Design the end flange that joins a stainless vacuum tube to ISO-K 100 hardware; 1,800 are needed each year. The tube is 101.6 ± 0.2 mm outside and 97.6 mm inside, and can be cut to any length. ISO 1609 fixes the flange at 130 mm across and 12 mm thick. Taking the sealing face as datum, a centring ring enters a recess 102.2 mm across and 4.5 mm deep, and its O-ring seals on the face outside that. Claws hook 2 mm into the back, bearing from 115 to 125 mm diameter, and a 3 mm retaining wire sits half sunk in the rim, centred 5 mm behind the face. The joint to the tube must hold 1e-8 mbar with no trapped gas, carry 80 Nm of bending, and survive baking at 150 °C and damp air.

Trapped gas decides the joint. A weld behind the flange would leave the gap round the tube open to the vacuum, so I weld from the port side. The tube enters a 101.9 mm socket, 6 mm deep, and stops on a 1.5 mm land under the recess, which is fused to the tube's end. The gap then opens to room air.

80 Nm gives 10.3 N per mm round the tube, and air pressure 2.5 more. Over a 1.3 mm lever that bends the land to about 45 MPa, well below the 205 MPa yield, provided it is fused right through.

I turn the ring from 304 hollow bar, which won't rust in damp air, with face, recess, land, socket and rim groove in one chucking so that they share an axis. The claw groove is milled in the back. It starts at 112 mm, which makes it 6.5 mm wide: enough for a 6 mm cutter.

CAD program (build123d, mm):

```python
"""Flange. The sealing face lies on z = 0; the tube enters from +z and stops on the weld land."""

from build123d import *

EDGE = 0.3  # chamfer or radius on edges that a hand or seal meets
TUBE_D = 101.6
WALL = 2  # of the tube
BORE = TUBE_D - 2 * WALL
FLANGE_D = 130
FLANGE_T = 12
RECESS_D = 102.2  # takes the lips of the ISO 100 centering ring
RECESS_DEPTH = 4.5
CLAW_ID = 112  # groove for ISO-K claw clamps, which bear from 115 to 125
CLAW_OD = 125
CLAW_DEPTH = 2
RING_R = 1.5  # rim groove for the retaining ring of a loose ISO-F bolt flange
RING_Z = 5
LAND_R = 1
SOCKET_D = 101.9  # centres the flange on the tube, open to the air behind the weld
SOCKET_DEPTH = 6
CORNER_R = 0.4  # inside corner of the recess
TUBE_STOP = FLANGE_T - SOCKET_DEPTH  # from the sealing face to the tube's end

with BuildPart() as flange:
    with BuildSketch(Plane.XZ) as section:
        Polygon(
            (RECESS_D / 2, 0), (FLANGE_D / 2, 0),  # sealing face
            (FLANGE_D / 2, FLANGE_T), (SOCKET_D / 2, FLANGE_T),  # back
            (SOCKET_D / 2, TUBE_STOP), (BORE / 2, TUBE_STOP),  # floor of the socket
            (BORE / 2, RECESS_DEPTH), (RECESS_D / 2, RECESS_DEPTH),  # floor of the recess
            align=None,
        )
        land_edge, recess_corner = section.vertices().group_by(Axis.Y)[1].sort_by(Axis.X)
        fillet(recess_corner, CORNER_R)
        fillet(section.vertices().sort_by_distance(land_edge)[0], LAND_R)
        with Locations((CLAW_ID / 2, FLANGE_T)):
            Rectangle((CLAW_OD - CLAW_ID) / 2, CLAW_DEPTH, align=(Align.MIN, Align.MAX), mode=Mode.SUBTRACT)
        with Locations((FLANGE_D / 2, RING_Z)):
            Circle(RING_R, mode=Mode.SUBTRACT)
        _, *groove_edges, _ = section.vertices().group_by(Axis.X)[-1].sort_by(Axis.Y)
        fillet(groove_edges, EDGE)
        front, *_, back = section.vertices().group_by(Axis.Y)
        chamfer(front + back, EDGE)
    revolve(axis=Axis.Z)

result = flange.part
```
